- Frame of a two-jaw robot gripper; light weight matters. Datum: centre of the underside, X along travel, Z up.
- Two steel wall rails, 54 x 11 x 2 mm, their backs flat for 49 mm and rounded at 8 mm radius toward each end: running faces at y ±10.5, mid-height z 8. The rear one must adjust by 0.15 mm to preload the guide.
- Caged 1.5 mm rollers enter from the ends at z 4.5 and 11.5. M2 stop screws in both end faces, at y ±12.9 and the same heights, then keep them in.
- Centre rail, 4.5 mm wide, hangs from z 15 on M2.5 screws at x ±10.5 and ±20.5.
- Jaws travel between x ±36.25.
- Pinion bearing, 13 x 5 mm, z 15.8 to 20.8; the 9.1 mm pinion passes from above.
- Gripper body sits at z 20: M2.5 at (±21.7, ±8), 2 mm dowels at (22, 12) and (-22, -12).
- Motor flange: M2.5 at (±14.8, ±4.8). Jaw stop pins, 2 mm: (-7, 7.25) and (7, -7.25).
- A lower roller row pushes outward with about 250 N.
- Dry, indoors; 1,500 a year.

The housing has to hold hardened rails stiffly and stay light. As a plain channel section of about 20.7 cm³ it weighs 56 g in aluminium and 162 g in steel, so it is milled from 6061-T6 and anodised.

It is 72.5 x 30 x 20 mm, with a channel 21 mm wide and 15 mm deep under a 5 mm roof. The rail seats end in 8 mm radii: a 16 mm side cutter goes in through the channel and cuts them in the same clamping. That leaves 2.5 mm of wall behind the front rail to carry the roller row's 250 N.

The rear seat is 0.15 mm deeper, and eight M2 threads behind it take the set screws that push its rail forward. Grooves 1.8 mm high and 0.9 mm deep let the rollers in past the wall ends.

The bearing's bore is 4.2 mm deep over a 0.8 mm ledge. The bearing therefore stands 0.8 mm proud and can centre the motor flange too.

The part in CadQuery (millimetres):

```python
"""Guide housing."""

import cadquery as cq

EDGE = 0.4  # chamfer of the upright edges
LEAD_IN = 0.3
M2 = 2
M25 = 2.5
M25_CLEAR = 2.9
HEAD_BORE, HEAD_BORE_DEPTH = 4.8, 2.7  # for ISO 4762 M2.5
DOWEL, DOWEL_L = 2, 8
PIN_FREE = 2.02  # for the stop pins, which drop in and lift out again; the m6 dowels are driven into 2 mm H7 holes
STOP_THREAD = 4.7
GUIDE_L, DEPTH, GUIDE_H = 72.5, 30, 20
CHANNEL_W, CHANNEL_H, CHANNEL_MOUTH = 21, 15, 1.5
RACE_Z = (4.5, 11.5)  # two rows of rollers against each wall
INNER_Z = sum(RACE_Z) / 2  # mid-height of the wall rails' seats
WALL_SCREW_Y = 12.9
FEED_W, FEED_DEPTH = 1.8, 0.9  # notches in the walls through which the rollers are fed in, and which the walls' stop screws then close
FRAME_SCREW = (21.7, 8)  # guide to body and cap to body
FRAME_DOWELS = ((22, 12), (-22, -12))
RAIL_H = 11
RAIL_T = 2
SEAT_L, SEAT_R, SEAT_ROOT, SEAT_PLAY = 49, 8, 0.5, 0.04  # a wall rail's pocket: flat length, end radius, radius at the wall's root, bond line
GIB_BACK_OFF = 0.15
GIB_PITCH = 14
GIB_SCREWS = 4
CENTRE_SCREW_X = (10.5, 20.5)
STOP_PIN_X = -7
STOP_PIN_Y = 7.25
BEARING_D = 13
BEARING_W = 5
BEARING_PROUD, BEARING_CLEAR = 0.8, 11.5
FLANGE_SCREW = (14.8, 4.8)
STOP_PINS = ((STOP_PIN_X, STOP_PIN_Y), (-STOP_PIN_X, -STOP_PIN_Y))
GIB_PLACES = [((k - (GIB_SCREWS - 1) / 2) * GIB_PITCH, z) for k in range(GIB_SCREWS) for z in RACE_Z]


def corners(x, y):
    return [(x, y), (-x, y), (-x, -y), (x, -y)]


def both(*xs):
    return [(way * x, 0) for x in xs for way in (1, -1)]


def rail_seat():
    """The room of a wall rail, about the axis of its end radii."""
    return (
        cq.Workplane("XY")
        .slot2D(SEAT_L + 2 * SEAT_R, 2 * SEAT_R)
        .extrude(RAIL_H / 2 + SEAT_PLAY, both=True)
        .edges(">Z")
        .fillet(SEAT_ROOT)
    )


roof, mouth = GUIDE_H - CHANNEL_H, CHANNEL_W / 2 + CHANNEL_MOUTH
seat, seat_y = rail_seat(), CHANNEL_W / 2 + RAIL_T - SEAT_R

walls = (
    cq.Workplane("XY")
    .pushPoints([(0, way * (DEPTH + CHANNEL_W) / 4) for way in (1, -1)])
    .rect(GUIDE_L, (DEPTH - CHANNEL_W) / 2)
    .extrude(CHANNEL_H)
    .edges("|Z")
    .chamfer(EDGE)
)
top = (
    cq.Workplane("XY", origin=(0, 0, CHANNEL_H))
    .rect(GUIDE_L, DEPTH)
    .extrude(roof)
    .edges("|Z")
    .chamfer(EDGE)
)
flare = (
    cq.Workplane("YZ")
    .polyline([(-mouth, 0), (mouth, 0), (CHANNEL_W / 2, CHANNEL_MOUTH), (-CHANNEL_W / 2, CHANNEL_MOUTH)])
    .close()
    .extrude(GUIDE_L, both=True)
)
gib_holes = (
    cq.Workplane("XZ", origin=(0, DEPTH / 2, 0))
    .pushPoints(GIB_PLACES)
    .circle(M2 / 2)
    .extrude((DEPTH - CHANNEL_W) / 2)
)
feeds = (
    cq.Workplane("XY")
    .pushPoints([(0, 0, z) for z in RACE_Z])
    .box(GUIDE_L, CHANNEL_W + 2 * FEED_DEPTH, FEED_W)
)

guide = (
    top.union(walls)
    .cut(flare)
    .cut(seat.translate((0, seat_y + GIB_BACK_OFF, INNER_Z)))
    .cut(seat.translate((0, -seat_y, INNER_Z)))
    .cut(gib_holes)
    .cut(feeds)
)
for end in (-1, 1):
    guide = guide.cut(
        cq.Workplane("YZ", origin=(end * GUIDE_L / 2, 0, 0))
        .pushPoints([(way * WALL_SCREW_Y, z) for way in (1, -1) for z in RACE_Z])
        .circle(M2 / 2)
        .extrude(-end * STOP_THREAD)
    )

guide = (
    guide.copyWorkplane(cq.Workplane("XY", origin=(0, 0, GUIDE_H)))
    .pushPoints([(0, 0)])
    .hole(BEARING_CLEAR, roof + 1)
    .pushPoints([(0, 0)])
    .cskHole(BEARING_D, BEARING_D + 2 * LEAD_IN, 90, BEARING_W - BEARING_PROUD)
    .pushPoints(both(*CENTRE_SCREW_X))
    .cboreHole(M25_CLEAR, HEAD_BORE, HEAD_BORE_DEPTH, roof + 1)
    .pushPoints(corners(*FLANGE_SCREW))
    .hole(M25, roof + 1)
    .pushPoints(STOP_PINS)
    .cskHole(PIN_FREE, DOWEL + 2 * LEAD_IN, 90, roof + 1)
    .pushPoints(FRAME_DOWELS)
    .cskHole(DOWEL, DOWEL + 2 * LEAD_IN, 90, DOWEL_L / 2)
    .copyWorkplane(cq.Workplane("XY", origin=(0, 0, CHANNEL_H)).workplane(invert=True))
    .pushPoints(corners(*FRAME_SCREW))
    .cboreHole(M25_CLEAR, HEAD_BORE, HEAD_BORE_DEPTH, roof + 1)
)

result = guide
```
